Design a compound gear that turns freely on a fixed 1.5 mm hardened pin in a cheap servo. Heights are from the 3.8 mm wide pad on which it rests.

Input: a brass pinion, 12 teeth, module 0.3, shift +0.45, from −0.2 to 2.3 mm. This gear must reduce 4.25:1. Output: a wheel of 52 teeth, module 0.3, shift −0.35, from 1.6 to 3.5 mm, to be driven at 52:11. Both mates share one axis, 9.45 mm from the pin, and have 20° teeth.

Another gear on the same pin begins at 3.87 mm and turns at its own speed. A fixed boss stands 8.2 mm from the pin's axis. Speed is up to 4,400 rpm; the output side carries 18 mN·m at stall. Greased, indoors, 30,000 a year.

The ratios fix 51 teeth on the wheel and 11 on the pinion. This gear is fast and lightly loaded: 18 mN·m at 1.65 mm is 11 N. I therefore choose unfilled acetal, which slides well on a steel pin and has no glass to wear the brass mate. It is injection moulded in one piece.

The wheel is 1.1 mm thick, which leaves 0.4 mm under the 52-tooth wheel above. Its tip radius of 7.8 mm clears the boss. The pinion runs on up to a total length of 3.73 mm, so 0.13 mm remains between pad and next gear.

Shifts of −0.45 and +0.35 match the mates; the positive one strengthens the small pinion. The bore is 1.54 mm. The gate lies in a well 3.4 mm from the axis, outside the pad, and its stub ends 0.05 mm below the face, so it cannot rub.

The model, in FreeCAD:

```python
"""First gear."""

from math import acos, cos, hypot, pi, radians, sin, tan

import FreeCAD as App
import Part
from FreeCAD import Vector

STUB_SUNK = 0.05  # a gate's stub ends so far below the rim of its well
PRESSURE_ANGLE = 20
FINE_TEETH, LONG_TEETH = (0.45, (1, 1.25), (1, 1.25)), (0.35, (1, 1.25), (1, 1.25))  # contact ratio 1.5
STOUT_TEETH = (0.15, (1.1, 1.05), (0.7, 1.35))  # contact ratio 1.3
MESHES = [(0.3, 12, 51, FINE_TEETH, 0.05), (0.3, 11, 52, LONG_TEETH, 0.04), (0.45, 9, 33, STOUT_TEETH, 0.045), (0.55, 11, 30, STOUT_TEETH, 0.055)]
DECK = 23.1
FLOAT = 0.2  # end float of the gears on each pin, shared among their thrust faces
WHEEL_GAP, CASE_GAP = 2 * FLOAT, 0.3  # from a wheel to the next one, and to what stands still
FIRST_FACE = 1.1
SECOND_FACE = 1.9
FIRST_Z = DECK + CASE_GAP
SECOND_Z = FIRST_Z + FIRST_FACE + WHEEL_GAP
THIRD_Z = SECOND_Z + SECOND_FACE + WHEEL_GAP
GEAR_BORE = 1.54  # with the backlash, it leaves the output 1.1 degrees of play
FIRST_GATE = 3.4
WELL_D, WELL_DEPTH, GATE_D = 2.2, 0.3, 0.8


def polar(radius, angle, z):
    return Vector(radius * cos(angle), radius * sin(angle), z)


def teeth(z, mesh, wheel, facing):
    """Involute outline of a mesh's pinion or wheel, with fully rounded roots. A pinion's tooth, or a wheel's gap, points at its mate."""
    module, small, large, (shift, *heights), backlash = mesh
    count, shift = (large, -shift) if wheel else (small, shift)
    addendum, dedendum = heights[wheel]
    pressure, step = radians(PRESSURE_ANGLE), 2 * pi / count
    pitch_r = module * count / 2
    base_r = pitch_r * cos(pressure)
    tip_r, root_r = pitch_r + module * (addendum + shift), pitch_r - module * (dedendum - shift)
    thickness = module * (pi / 2 + 2 * shift * tan(pressure)) - backlash / 2

    def roll(radius):
        return acos(min(base_r / radius, 1))

    def half_angle(radius):
        return thickness / (2 * pitch_r) + tan(pressure) - pressure - (tan(roll(radius)) - roll(radius))

    foot_r = root_r
    for _ in range(8):  # where the root's arc runs into the flank
        gap = step / 2 - half_angle(foot_r)
        lean = gap + roll(foot_r)
        foot_r = root_r / (cos(gap) - sin(gap) * (1 - sin(lean)) / cos(lean))
    arcs = 1 if wheel else 2
    low, high = tan(roll(foot_r)), tan(roll(tip_r))
    flank = [base_r * hypot(1, low + (high - low) * (k / (2 * arcs)) ** 0.75) for k in range(2 * arcs + 1)]
    points = []  # ends and midpoints of the arcs, by turns
    for k in range(count):
        middle = radians(facing) + (k + wheel / 2) * step
        rising, falling = ([polar(r, middle + side * half_angle(r), z) for r in flank] for side in (-1, 1))
        points += rising + [polar(tip_r, middle, z)]
        points += falling[::-1] + [polar(root_r, middle + step / 2, z)]
    points.append(points[0])
    edges = [Part.Arc(*points[i:i + 3]).toShape() for i in range(0, len(points) - 1, 2)]
    return Part.Face(Part.Wire(edges))


def socket(piece, diameter, mouth, floor, lead_in):
    """Cuts a straight seat with a lead-in up into the piece."""
    r = diameter / 2
    seat = Part.makeCylinder(r, floor - mouth, Vector(0, 0, mouth))
    funnel = Part.makeCone(r + lead_in, r, lead_in, Vector(0, 0, mouth))
    return piece.cut(seat).cut(funnel)


def gate_well(piece, x, face, floor, diameter, pip_d):
    """Sinks a dished well up into a level face of the piece, and leaves the gate's stub standing in it."""
    r, pip, tip = diameter / 2, pip_d / 2, face + STUB_SUNK
    well = Part.makeCone(r, r - 1.5 * (floor - face), floor - face, Vector(x, 0, face))
    stub = Part.makeCone(pip, pip + 0.02, floor - tip, Vector(x, 0, tip))
    return piece.cut(well.cut(stub))


top = THIRD_Z - FLOAT / 3 - FIRST_Z
wheel = teeth(0, MESHES[0], True, 0).extrude(Vector(0, 0, FIRST_FACE))
pinion = teeth(FIRST_FACE, MESHES[1], False, 0).extrude(Vector(0, 0, top - FIRST_FACE))
gear = wheel.fuse(pinion).removeSplitter()
gear = socket(gear, GEAR_BORE, 0, top, 0.15)
gear = gate_well(gear, FIRST_GATE, 0, WELL_DEPTH, WELL_D, GATE_D)

result = gear
Part.show(result)
```
